Liquid sloshes against the filler cap of a spray drone's tank in every turn. This part makes the cap tight.

- Neck mouth: a flat land from 90.3 to 95.2 mm diameter
- Cap: flat inside, with a round recess of 96.6 mm bore; closed, it stands 2 mm above the land
- Must stay in the cap when it is taken off
- Closed by hand at about 2 N·m, and sealing at 0.02 bar
- A breather in the cap's centre, 12 mm across, must stay open
- Water-based pesticides and fertiliser; 4,000 a year, plus spares

With so little pressure, softness matters more than strength: a hand has to squeeze the whole ring, and the moulded faces are not perfectly flat. Closed-cell sponge does both and soaks up no liquid. Solid rubber squeezed by a third would need far more torque.

The ring is 3 mm thick, so the 2 mm gap compresses it by one third. That leaves some reserve for an uneven neck or a cap that is not quite home.

Its outside is 97.4 mm, 0.8 mm more than the recess, and that light press keeps it in the cap without glue. The bore is 82 mm. The sponge therefore reaches about 4 mm inside the land, which gives a 7.7 mm wide ring that handles well and still covers the land if it shifts. The breather stays open.

A steel-rule die cuts it from sheet, at low tool cost and with no finishing.

CAD program (CadQuery, mm):

```python
"""Filler seal."""

import cadquery as cq

FILLER_D = 96
NECK_PLAY = 0.3
SEAL_T = 3


def cap_bore(d):
    """The radius on the crests of a cap's thread."""
    return d / 2 + NECK_PLAY


def ring(outside, bore, height):
    return cq.Workplane("XY").circle(outside / 2).circle(bore / 2).extrude(height)


FILLER_SEAL = (2 * cap_bore(FILLER_D) + 0.8, FILLER_D - 14)

result = ring(*FILLER_SEAL, SEAL_T)
```
